Pairs of 3 mm plates form the shins and the body of a walking robot. They need a bar between them that holds them apart and parallel. Ten bars are needed a year, six for shins and four for the body.
- Distance between the plates' inner faces: 32 mm.
- Each plate has a 3.4 mm hole for an M3 screw or stud, driven from outside.
- In a shin, a 3.5 mm air tube runs past, its centre 7 mm from the bar's centre. It must not be pinched or cut.
- Worst load in a shin: 14 N sideways at the sole of the foot, 115 mm below the bar, which tries to fold the two plates over.
- Plates come off for repair, so the fixing must survive repeated use.

The 32 mm gap fixes the length, and the ends must be square to keep the plates parallel. Both come from facing a bar in the lathe. I use 5.5 mm hexagon bar, because a spanner can then hold it while the screws are tightened. Its corners reach 3.2 mm from the centre, which leaves 2 mm to the air tube.

The bar is aluminium 6061-T6. It is light, and its threads stand repeated use better than threads cut in plastic. Both ends are tapped M3 to 9 mm depth, with a small countersink. An M3 x 10 screw through a 3 mm plate engages 7 mm of that, more than twice its diameter, and does not bottom. Black anodising protects the surface; the threads are masked.

CAD program (CadQuery, mm):

```python
"""Brace. Between the shin plates, and between the body plates."""

import math

import cadquery as cq

FLANGE = 16
SPACER_AF = 5.5
SPACER_L = 2 * FLANGE
TAP_DEPTH = 9
flats = SPACER_AF
length = SPACER_L

post = cq.Workplane("XY").polygon(6, flats / math.cos(math.pi / 6)).extrude(length)
for end in (">Z", "<Z"):
    post = (
        post.faces(end).workplane().hole(2.5, TAP_DEPTH + 2)
        .faces(end).workplane().cskHole(3, 3.4, 90, depth=TAP_DEPTH)
    )

result = post
```
